A cover is needed for the side of a track's running gear, inside the belt's loop, against brushwood and hands. Positions are x rearward from the machine's middle and z up from the ground.

- Five brackets, each with two M6 threads 26 mm apart, centred at (−481, 289), (−15, 308), (408, 308), (−228, 177) and (200, 177). Their faces, 44 mm wide, set the cover's plane. Those of the upper three rise from 48 mm below the threads, and those of the lower two drop from 48 mm above.
- Road wheel axles at x −409, −125, 113 and 397, z 112.5. Their ends stop 1 mm inside that plane and rise 33 mm.
- Top roller: axis (172, 297), 110 mm diameter; its nut should be reachable.
- Grease valve at (87, 240), 50 mm inside the plane, used with the cover on.
- Arm pins at z 155, 28 mm either side of x −267 and 255, to be covered.
- The belt's inner face runs at z 352 and sags up to 23 mm.
- Hosed down often; 100 a year.

Clearance to the axles shapes the lower edge. With 1 mm to spare they must never pass behind the sheet, so the edge arches to about z 190 over each wheel, above the raised axle and its nut. Between the wheels it hangs down to about z 140, or 149 in the middle, and covers the arm pins, all but the lowest edge of the rearmost one.

The top edge is at z 322, 7 mm under the belt at its greatest sag. A 30 mm hole at (172, 297) lets a socket, about 25 mm across, onto the top roller's nut. A finger can still touch the turning nut there, but a hand can't pass.

A notch in the top edge, 118 mm wide and 41 mm deep, would expose the nut too, but it would leave 71 mm under the belt, just where the belt can draw a hand in over the roller. Instead, the top edge rises to z 340 from x 120 to 224, where the roller keeps the belt from sagging far; that leaves 12 mm, room for a finger but not for a hand. Even if the belt hung 23 mm down midway between roller and sprocket, it would be only 11 mm down at x 219, where the raised edge starts to round off, and clear it by 1 mm.

The cover doesn't keep hands out everywhere. Beside the raised part the gap is still up to 30 mm, which lets a hand in. The road wheels stay open below the lower edge, the front idler, at x −700, lies ahead of the cover, and most of the rear sprocket, at x 512, lies behind it. The belt can draw a hand in at all of these, so each cover also carries a sign that warns of crushed hands, ISO 7010 W024. It is a laminated sticker, 50 mm wide, centred at (172, 230), clear of slots and screws. It goes on after coating, on the face that will point outward.

Nineteen upright slots of 38 × 9 mm, and two curved ones at the nose, let a hose wash behind the cover but are too narrow for a hand. Brackets stand behind the upper halves of those at x −24 and 405, and behind one end of the upper curved one, so less water passes there. One slot stands at x 87, so a grease gun's needle reaches the valve, tilted a few degrees.

A flat 2 mm 5052 sheet is light to lift off for greasing. It is laser cut, deburred on both faces and powder coated, so the same piece fits either side.

The model, in FreeCAD:

```python
"""Guard, drawn flat: y is the height above the ground, and z = 0 is the middle of the sheet."""

import math
import FreeCAD as App
import Part
from FreeCAD import Vector

TOP_RUN = 352  # inner face of the upper run
ROLLER_D = 110
ROLLER = (172, TOP_RUN - ROLLER_D / 2)
GUARD_T = 2
GUARD_TOP = 322
GUARD_NOSE = [(-528, 183), (-564, 218), (-570, 280), (-478, GUARD_TOP)]
GUARD_RISE = [(102, GUARD_TOP), (120, 340), (224, 340), (242, GUARD_TOP)]  # keeps hands out where the belt runs over the roller
GUARD_TAIL = [(470, GUARD_TOP), (510, 182), (466, 176)]
GUARD_WAVE = [(376, 192), (316, 168), (256, 140), (190, 150), (146, 178), (100, 192), (48, 174), (-2, 142), (-56, 163), (-94, 182), (-138, 191), (-192, 174), (-256, 141), (-330, 160), (-376, 188), (-430, 199), (-480, 189)]
LOBE_R, NUT_HOLE = 60, 30  # NUT_HOLE: for a socket on the roller's nut
SLOT_ROWS, SLOT_PITCH, SLOT_Z, SLOT = [(-394, 14), (257, 5)], 37, 260, (38, 9)
ARC_SLOTS, ARC_R, ARC_SPAN, ARC_W = (-510, 240), 26, 110, 6
GUARD_FIXINGS = [(-481, 289, 1), (-15, 308, 1), (408, 308, 1), (-228, 177, -1), (200, 177, -1)]  # x, z, bracket points up or down
GUARD_SCREWS = 26


def wave_arcs(points):
    """Three-point arcs that meet at every other point of a wavy edge."""
    return [points[k:k + 3] for k in range(0, len(points) - 2, 2)]


def round_joint(before, after, radius):
    """Start, middle and end of the fillet between two three-point arcs that meet in a corner."""
    up = Vector(0, 0, 1)
    corner = after[0]
    circles, tangents = [], []
    for p in (before, after):
        circle = Part.Circle(*p)
        sense = 1 if (p[1] - p[0]).cross(p[2] - p[1]).z > 0 else -1
        circles.append((circle.Center, circle.Radius, sense))
        tangents.append(up.cross(corner - circle.Center) * sense)
    turn = 1 if tangents[0].cross(tangents[1]).z > 0 else -1

    # the fillet's centre is where the two arcs, offset to the inside of the corner, cross
    (c1, r1, s1), (c2, r2, s2) = circles
    d1 = r1 - s1 * turn * radius
    d2 = r2 - s2 * turn * radius
    span = (c2 - c1).Length
    along = (c2 - c1) * (1 / span)
    foot = (d1 ** 2 - d2 ** 2 + span ** 2) / (2 * span)
    across = up.cross(along) * math.sqrt(d1 ** 2 - foot ** 2)
    crossings = [c1 + along * foot + across, c1 + along * foot - across]
    centre = min(crossings, key=lambda p: p.distanceToPoint(corner))

    start = c1 + (centre - c1) * (r1 / d1)
    end = c2 + (centre - c2) * (r2 / d2)
    middle = centre + (corner - centre) * (radius / (corner - centre).Length)
    return start, middle, end


def extruded(edges):
    """Sheet-thick solid from a closed outline on z = 0."""
    return Part.Face(Part.Wire(edges)).extrude(Vector(0, 0, GUARD_T))


def upright_slot(x, y, length, width):
    r, h = width / 2, (length - width) / 2
    return extruded([
        Part.LineSegment(Vector(x + r, y - h, 0), Vector(x + r, y + h, 0)).toShape(),
        Part.Arc(Vector(x + r, y + h, 0), Vector(x, y + h + r, 0), Vector(x - r, y + h, 0)).toShape(),
        Part.LineSegment(Vector(x - r, y + h, 0), Vector(x - r, y - h, 0)).toShape(),
        Part.Arc(Vector(x - r, y - h, 0), Vector(x, y - h - r, 0), Vector(x + r, y - h, 0)).toShape(),
    ])


def arc_slot(centre, radius, middle, span, width):
    def polar(r, angle):
        a = math.radians(angle)
        return Vector(centre[0] + r * math.cos(a), centre[1] + r * math.sin(a), 0)

    def tangent(angle):
        a = math.radians(angle)
        return Vector(-math.sin(a), math.cos(a), 0)

    first, last = middle - span / 2, middle + span / 2
    inner, outer = radius - width / 2, radius + width / 2
    return extruded([
        Part.Arc(polar(outer, first), polar(outer, middle), polar(outer, last)).toShape(),
        Part.Arc(polar(outer, last), polar(radius, last) + tangent(last) * (width / 2), polar(inner, last)).toShape(),
        Part.Arc(polar(inner, last), polar(inner, middle), polar(inner, first)).toShape(),
        Part.Arc(polar(inner, first), polar(radius, first) - tangent(first) * (width / 2), polar(outer, first)).toShape(),
    ])


def make_guard():
    """A warning sign is stuck on its outer face after coating, below the hole for the roller's nut."""
    wave = [Vector(x, y, 0) for x, y in [GUARD_TAIL[-1], *GUARD_WAVE, GUARD_NOSE[0]]]
    top = [Vector(x, y, 0) for x, y in GUARD_NOSE + GUARD_RISE + GUARD_TAIL]
    edges = [Part.LineSegment(a, b).toShape() for a, b in zip(top, top[1:])]

    arcs = wave_arcs(wave)
    lobes = []
    for before, after in zip(arcs, arcs[1:]):
        start, middle, end = round_joint(before, after, LOBE_R)
        before[2], after[0] = start, end
        lobes.append([start, middle, end])
    for k, points in enumerate(arcs):
        edges.append(Part.Arc(*points).toShape())
        if k < len(lobes):
            edges.append(Part.Arc(*lobes[k]).toShape())
    guard = extruded(edges)

    corners = [Vector(x, y, GUARD_T / 2) for x, y in GUARD_NOSE + GUARD_RISE + GUARD_TAIL[:2]]
    guard = guard.makeFillet(12, [e for e in guard.Edges if any(e.CenterOfMass.distanceToPoint(p) < 0.01 for p in corners)])

    holes = [Part.makeCylinder(NUT_HOLE / 2, GUARD_T, Vector(*ROLLER, 0))]
    for x, count in SLOT_ROWS:
        for k in range(count):
            holes.append(upright_slot(x + k * SLOT_PITCH, SLOT_Z, *SLOT))
    for middle in (90, 270):
        holes.append(arc_slot(ARC_SLOTS, ARC_R, middle, ARC_SPAN, ARC_W))
    for x, z, _ in GUARD_FIXINGS:
        for e in (-1, 1):
            holes.append(Part.makeCylinder(7 / 2, GUARD_T, Vector(x + e * GUARD_SCREWS / 2, z, 0)))
    return guard.cut(holes).translated(Vector(0, 0, -GUARD_T / 2))


result = make_guard()
Part.show(result)
```
